This piece sits on the front of a 34 mm square air cylinder and carries four finger posts. Datum: centre of its underside, x and y through the posts.

- Cylinder: a 12 mm nose standing 2.5 mm proud, and M5 threads at (12, -12) and (-12, 12).
- Posts: on the axes at radius 35.5 mm. Each foot is 8 mm radially by 13.5 mm across, with two M3 threads 7.5 mm apart across the arm, screwed from below.
- Stops: four M2.5 × 3 cap screws on the axes at radius 14 mm, where a moving spider lands.
- Later, a motor with M3 threads on a 31 mm square; two on a diagonal will do.

If one finger jams, its post pulls or pushes with 251 N along z and 90 N radially, 24 mm above the plate. We build 500 a year, with no money for a tool here.

Everything it carries lies on one flat face, so a laser-cut plate of 6061 does the job without tooling. The 3.2 mm screw holes and the M2.5 stop holes are smaller than the 4 mm thickness, so they are drilled on the mill.

The outline is a 42 mm square, which covers the motor's hole pattern, with four arms 13.5 mm wide. They match the post feet and end flush with them at radius 39.5 mm. At an arm's root the load is at most 251 × 14.5 + 90 × 26 = 5,980 N mm. A section of 13.5 × 4 mm sees 166 MPa, below the 276 MPa yield of 6061-T6. Inner corners have a 2.5 mm radius.

The 22 mm centre hole clears the cylinder's nose by 5 mm all round and leaves 1.7 mm or more beside the stop threads. Two 5.5 mm holes take the M5 screws.

The part in FreeCAD (millimetres):

```python
"""Base plate."""

from math import hypot

import FreeCAD as App
import Part
from FreeCAD import Vector

CLEAR = {3: 3.2, 4: 4.5, 5: 5.5, 6: 6.6}
MOUNT_SQUARE = 24
FINGERS = 4
PLATE_T, PLATE_HOLE, PLATE_R, ARM_R = 4, 22, 2.5, 0.8
PLATE_SQUARE, MOTOR_SQUARE = 42, 31  # NEMA 17, for the electric version
STOP_RADIUS = 14
PIVOT_RADIUS = 35.5
POST_T, POST_W, POST_SCREW_PITCH = 8, 13.5, 7.5
MOUNT_HOLES = [(MOUNT_SQUARE / 2, -MOUNT_SQUARE / 2), (-MOUNT_SQUARE / 2, MOUNT_SQUARE / 2)]
ARM_REACH = PIVOT_RADIUS + POST_T / 2
ARM_ANGLES = [k * 360 / FINGERS for k in range(FINGERS)]


def around(*points):
    """Points given on the arm along +x, repeated on every arm."""
    return [tuple(App.Rotation(Vector(0, 0, 1), a).multVec(Vector(*p)))[:2] for a in ARM_ANGLES for p in points]


POST_HOLES = around((PIVOT_RADIUS, -POST_SCREW_PITCH / 2), (PIVOT_RADIUS, POST_SCREW_PITCH / 2))
STOP_HOLES = around((STOP_RADIUS, 0))
MOTOR_HOLES = [(MOTOR_SQUARE / 2, MOTOR_SQUARE / 2), (-MOTOR_SQUARE / 2, -MOTOR_SQUARE / 2)]


def upright_edges(shape):
    return [e for e in shape.Edges if e.BoundBox.ZLength > PLATE_T / 2]


def from_axis(edge):
    return hypot(edge.CenterOfMass.x, edge.CenterOfMass.y)


def plate_blank():
    square = Part.makeBox(PLATE_SQUARE, PLATE_SQUARE, PLATE_T, Vector(-PLATE_SQUARE / 2, -PLATE_SQUARE / 2, 0))
    arm = Part.makeBox(ARM_REACH, POST_W, PLATE_T, Vector(0, -POST_W / 2, 0))
    arms = [arm.rotated(Vector(0, 0, 0), Vector(0, 0, 1), a) for a in ARM_ANGLES]
    blank = square.multiFuse(arms).removeSplitter()
    blank = blank.makeFillet(PLATE_R, [e for e in upright_edges(blank) if from_axis(e) < ARM_REACH])
    return blank.makeFillet(ARM_R, [e for e in upright_edges(blank) if from_axis(e) > ARM_REACH])


def holes(diameter, points):
    return [Part.makeCylinder(diameter / 2, PLATE_T + 2, Vector(x, y, -1)) for x, y in points]


plate = plate_blank().cut(
    holes(PLATE_HOLE, [(0, 0)])
    + holes(CLEAR[5], MOUNT_HOLES)
    + holes(CLEAR[3], POST_HOLES + MOTOR_HOLES)
    + holes(2.5, STOP_HOLES)
)

result = plate
Part.show(result)
```
